The waist of a greeting robot is closed by a front and a rear half shell that meet on an upright crosswise plane. Design the front half. Depths count forward from that plane, heights from the floor.
- Rear half: 322 mm wide up to about 460 high, widening to 397 at 660.
- Below, it enters an opening in the base's top: 326 wide, 114 deep, front corners 88 radius. It should reach down to 335.
- Above, it goes up behind a chin cover whose inside is 113 deep. The chin's lower edge is 611 high in the middle and 644 at the sides.
- A panel in another colour is glued behind the front and screwed to the column. It shows 198 wide at 378 high and 224 wide at 640, with lower corners of 85 radius.
- The column reaches 88 deep and ±80 wide.
- Knees, bags and wet cloths touch it. 100 a year.

The shell only covers; the panel behind it carries the screws. So it needs no bosses or holes of its own, and 3 mm ABS, vacuum formed and painted, is enough. A hundred a year wouldn't repay an injection mould.

The outside is 112 mm deep. That leaves 2 mm to the base's opening and 1 mm behind the chin, and 21 mm between the inside and the column. Its sides lean in 3 degrees toward the front, to release from the mould, and the front edges are rounded to 86 mm so that they follow the opening's corners.

It runs from 335 to 662 mm high. Its top lies 51 mm above the chin's edge in the middle and 18 mm at the sides. In the middle the window runs up behind the chin to 640, so there the panel closes the view, 4 mm from the chin's inside instead of 1 mm. No opening shows along the chin's edge.

The window for the panel is routed out after forming. Wide margins remain beside it for the glue.

CAD program (CadQuery, mm):

```python
"""Waist front. Z is the height above the floor; the plane where the halves meet lies at Y = -40, and the front faces -Y."""

import math
import cadquery as cq

WALL = 3  # vacuum-formed shells
SEAM_Y, SEAM = -40, 0.3
TRUNK_FRONT, TRUNK_DRAFT, TRUNK_ROUND = 116, 3, 90
HIP_W, HIP_Z, CHEST_W, CHEST_Z, HIP_BLEND, CHEST_BLEND = 330, 505, 424, 700, 400, 300
TORSO_TOP, TORSO_CORNER = 1260, 170
WAIST_INSET = 4
WAIST_Z = 335
WAIST_TOP = 662
PANEL_Z = 378
PANEL_TOP = 640
PANEL_W = 198
PANEL_TOP_W = 224
PANEL_CORNER = 85


def tan(angle):
    return math.tan(math.radians(angle))


def trunk_outline(y, inset):
    """Waist and torso seen from the front."""
    foot, foot_corner = WAIST_Z - 150, 120
    hip, chest = HIP_W / 2, CHEST_W / 2
    lean = math.atan2(chest - hip, CHEST_Z - HIP_Z)
    hip_z = HIP_Z - HIP_BLEND * math.tan(lean / 2)  # heights of the blends' centres
    chest_z = CHEST_Z + CHEST_BLEND * math.tan(lean / 2)
    hip_r, chest_r = HIP_BLEND + inset, CHEST_BLEND - inset
    half = [
        (hip - foot_corner, foot + inset),
        (hip - inset, foot + foot_corner),
        (hip - inset, hip_z),
        (hip + HIP_BLEND - hip_r * math.cos(lean), hip_z + hip_r * math.sin(lean)),
        (chest - CHEST_BLEND + chest_r * math.cos(lean), chest_z - chest_r * math.sin(lean)),
        (chest - inset, chest_z),
        (chest - inset, TORSO_TOP - TORSO_CORNER),
        (chest - TORSO_CORNER, TORSO_TOP - inset),
    ]
    points = half + [(-x, z) for x, z in reversed(half)]
    outline = cq.Workplane("XZ", origin=(0, y, 0)).moveTo(*points[-1])
    for line_end, arc_end in zip(points[::2], points[1::2]):
        outline = outline.lineTo(*line_end).tangentArcPoint(arc_end, relative=False)
    return outline.close()


def trunk_form(inset, past=0):
    """The front half of waist and torso as one body."""
    depth = TRUNK_FRONT - inset
    return (
        trunk_outline(SEAM_Y - SEAM / 2 + past, inset - past * tan(TRUNK_DRAFT))
        .extrude(depth + past - SEAM / 2, taper=TRUNK_DRAFT)
        .faces("<Y")
        .edges()
        .fillet(TRUNK_ROUND - inset)
    )


def panel_outline():
    return (
        cq.Sketch()
        .polygon(
            [
                (-PANEL_W / 2, PANEL_Z),
                (PANEL_W / 2, PANEL_Z),
                (PANEL_TOP_W / 2, PANEL_TOP),
                (-PANEL_TOP_W / 2, PANEL_TOP),
                (-PANEL_W / 2, PANEL_Z),
            ]
        )
        .vertices("<Y")
        .fillet(PANEL_CORNER)
        .reset()
        .vertices(">Y")
        .fillet(12)
        .reset()
    )


def between(z0, z1):
    return cq.Workplane("XY", origin=(0, 0, z0)).box(2 * CHEST_W, 2 * CHEST_W, z1 - z0, centered=(True, True, False))


panel = cq.Workplane("XZ", origin=(0, SEAM_Y, 0)).placeSketch(panel_outline()).extrude(TRUNK_FRONT)

waist = (
    trunk_form(WAIST_INSET)
    .cut(trunk_form(WAIST_INSET + WALL, 1))
    .intersect(between(WAIST_Z, WAIST_TOP))
    .cut(panel)
)

result = waist
```
